A microwave tuner has three brass screws, M20 × 1.5, that are turned by hand in a row 43 mm apart and must then hold their setting for days. Each needs something that locks it against the flat face of an aluminium bar, 40 mm wide, through which it passes. It is worked with bare fingers, a few times per recipe. It also serves as the inner stop: when a screw is 25 mm deep in the waveguide, the underside of its Ø32 head is 10 mm from the bar and must go no further. Hexagon pillars, 8 mm across flats, stand 67 mm either side of the middle screw. At 20 tuners a year we need 60.

A round nut on each screw does both jobs: tightened on the bar it takes up the thread's play, and its outer face stops the screw's head. The stop therefore fixes its height at 10 mm, which gives 6.7 turns of thread, plenty for a finger-tight lock.

Its diameter decides the grip. Ø34 is a little more than the screw's head, so fingers find the nut behind it. It leaves 9 mm between neighbouring nuts, about 2.4 mm to the pillars' corners, and the whole face bears on the 40 mm bar.

The nut is turned from C360 brass bar, which cuts and taps cleanly and needs no coating indoors. Both rims have a 1 mm chamfer, kind to the fingers, and as the two faces are alike it can go on either way round.

CAD program (CadQuery, mm):

```python
"""Stub lock nut."""

import cadquery as cq

STUB_THREAD = (20, 1.5)
STUB_NUT = (34, 10)

nut = (
    cq.Workplane("XY")
    .circle(STUB_NUT[0] / 2)
    .extrude(STUB_NUT[1])
    .edges("%CIRCLE")
    .chamfer(1)
    .cut(cq.Workplane("XY").circle(STUB_THREAD[0] / 2).extrude(STUB_NUT[1]))
)

result = nut
```
